The underside of a stirring arm over a hot wok holds a bearing housing and a motor bracket so that their bevel gears mesh, and 300 are needed a year. From the stirring axis, with y towards the arm's root, the housing has a 41.97 mm spigot and four M5 screws on a 29 mm radius, and the bracket two 5 mm dowels at x ±24, y 45 and two M5 screws at x ±24, y 55; an M8 switch sits at y −40, an M12 x 1 probe at x −36, y 140, an M4 cable mount at x 40, y 160, and seven M6 nozzles at x 38, y 53 to 93, and x −38, y 53 to 113, every 20 mm. Side plates 4 mm thick stand at x ±46.2 from y 6 on into the arm's neck, whose 2 mm lower sheet is welded to the plate at y 182, a cover with a round nose of 50.5 mm inside radius goes over all, and a jammed stirrer twists the housing with 31 N m amid steam and grease.

Gear mesh comes first. The 42 mm bore and the bracket's dowel holes set both axes, so they are milled in one set-up, after the plate is cut by laser from 4 mm stainless steel 304 and welded into the arm. The seams run 22 mm beside the dowels and would pull finished holes out of place, so until then the bore and the dowel holes stay 0.6 mm under size.

One dowel has a round hole. The other has a slot 5.03 mm wide and 6 mm long that points at the first. It stops the bracket from turning, while the distance between the dowels may scatter.

The nose is a half circle of 50.2 mm radius, which leaves 0.3 mm to the cover for a bead of sealant. From y 6 on, the plate narrows to 92.4 mm and fits between the side plates, where it is welded.

Nozzles and probe screw straight into the plate: 4 mm hold four turns of M6 or M12 x 1. The 31 N m load each of the four housing screws with 31 / (4 x 0.029) = 270 N, which their clamping holds by friction.

The part in build123d (millimetres):

```python
"""Arm floor."""

import math
from build123d import *

TOPS = 1.5  # sheet of the arm's cover
PLATE = 4  # thickness of this plate
CLEAR = {3: 3.4, 4: 4.5, 5: 5.5, 6: 6.6, 8: 9}  # clearance holes
SLIP = 0.03
ARM_W = 104
ARM_SEAM = 182
ARM_SIDE_T = 4
ARM_SIDE_FRONT = 6
COVER_PLAY = 0.3
ARM_OUT = ARM_W / 2 - TOPS - COVER_PLAY
ARM_IN = ARM_OUT - ARM_SIDE_T
NOZZLES = [(38, 53 + 20 * k) for k in range(3)] + [(-38, 53 + 20 * k) for k in range(4)]
TIE_AT = (40, 160)
PROBE_AT = (-36, 140)
PROBE_D = 12
HOUSING_D = 42
HOUSING_SCREW_R = 29
PARK_SWITCH_R = 40
PARK_SWITCH_WAY = 270
MOUNT_SCREW_AT = (24, 55)
MOUNT_PIN_AT = (24, 45)
MOUNT_PIN = (5, 12)
MOUNT_SLOT = (MOUNT_PIN[0] + 1, MOUNT_PIN[0] + SLIP)  # for the second dowel; it points at the first
SLOT = (40, 4)  # default size of a slot, not used here
CUT = Mode.SUBTRACT
SPACE = {"x": lambda a, u, v: Vector(a, u, v), "y": lambda a, u, v: Vector(u, a, v), "z": lambda a, u, v: Vector(u, v, a)}


def sin(a):
    return math.sin(math.radians(a))


def cos(a):
    return math.cos(math.radians(a))


def tan(a):
    return math.tan(math.radians(a))


def polar(r, a, about=(0, 0)):
    return (about[0] + r * cos(a), about[1] + r * sin(a))


def ring_of(r, n, start=0, about=(0, 0)):
    return [polar(r, start + 360 * k / n, about) for k in range(n)]


def corners(u, v, about=(0, 0)):
    return [(about[0] + i * u, about[1] + j * v) for i, j in ((-1, -1), (1, -1), (1, 1), (-1, 1))]


def oblong(w, h, r=0, about=(0, 0)):
    return [(*p, r) for p in corners(w / 2, h / 2, about)]


def outline(axis, at, points):
    """A closed sketch square to an axis. A third number rounds that corner."""
    spots, parts = [SPACE[axis](at, p[0], p[1]) for p in points], []
    for k, p in enumerate(spots):
        r = points[k][2] if len(points[k]) > 2 else 0
        a, b = (spots[k - 1] - p).normalized(), (spots[(k + 1) % len(spots)] - p).normalized()
        half = a.get_angle(b) / 2
        parts.append([p + a * (r / tan(half)), p + (a + b).normalized() * (r / sin(half) - r), p + b * (r / tan(half))] if r else [p])
    sides = [Edge.make_three_point_arc(*part) for part in parts if len(part) == 3]
    sides += [Edge.make_line(a[-1], b[0]) for a, b in zip(parts, parts[1:] + parts[:1]) if (a[-1] - b[0]).length > 1e-5]
    return Face(Wire(sides))


def slab(axis, a0, a1, *sketches, mode=Mode.ADD):
    """Extrudes sketches along an axis, from a0 to a1."""
    extrude([outline(axis, a0, s) for s in sketches], amount=a1 - a0, dir=SPACE[axis](1, 0, 0), mode=mode)


def rounds(axis, a0, a1, d, centres=((0, 0),), mode=Mode.ADD):
    way = SPACE[axis](1, 0, 0)
    extrude([Face(Wire.make_circle(d / 2, Plane(SPACE[axis](a0, *c), z_dir=way))) for c in centres], amount=a1 - a0, dir=way, mode=mode)


def holes(axis, a0, a1, d, centres=((0, 0),)):
    rounds(axis, a0, a1, d, centres, CUT)


def slots(axis, a0, a1, centres, size=SLOT):
    slab(axis, a0, a1, *[oblong(*size, min(size) / 2, c) for c in centres], mode=CUT)


HOUSING_SCREWS = ring_of(HOUSING_SCREW_R, 4, 45)
MOUNT_SCREWS, MOUNT_PINS = ([(s * x, y) for s in (-1, 1)] for x, y in (MOUNT_SCREW_AT, MOUNT_PIN_AT))
PARK_SWITCH = polar(PARK_SWITCH_R, PARK_SWITCH_WAY)

r, y = ARM_OUT, ARM_SIDE_FRONT
with BuildPart() as floor:
    slab("z", 0, PLATE, [(-r, -r, r), (r, -r, r), (r, y), (ARM_IN, y), (ARM_IN, ARM_SEAM), (-ARM_IN, ARM_SEAM), (-ARM_IN, y), (-r, y)])
    holes("z", 0, PLATE, HOUSING_D)  # this bore and the two dowels set the bevel gears' axes
    holes("z", 0, PLATE, MOUNT_PIN[0], MOUNT_PINS[:1])  # this dowel places the motor mount
    slots("z", 0, PLATE, MOUNT_PINS[1:], MOUNT_SLOT)  # this one only clocks it, so their distance may scatter
    holes("z", 0, PLATE, CLEAR[5], HOUSING_SCREWS + MOUNT_SCREWS)
    holes("z", 0, PLATE, CLEAR[8], [PARK_SWITCH])
    holes("z", 0, PLATE, PROBE_D, [PROBE_AT])  # M12 x 1
    holes("z", 0, PLATE, CLEAR[4], [TIE_AT])
    holes("z", 0, PLATE, 6, NOZZLES)

result = floor.part
```
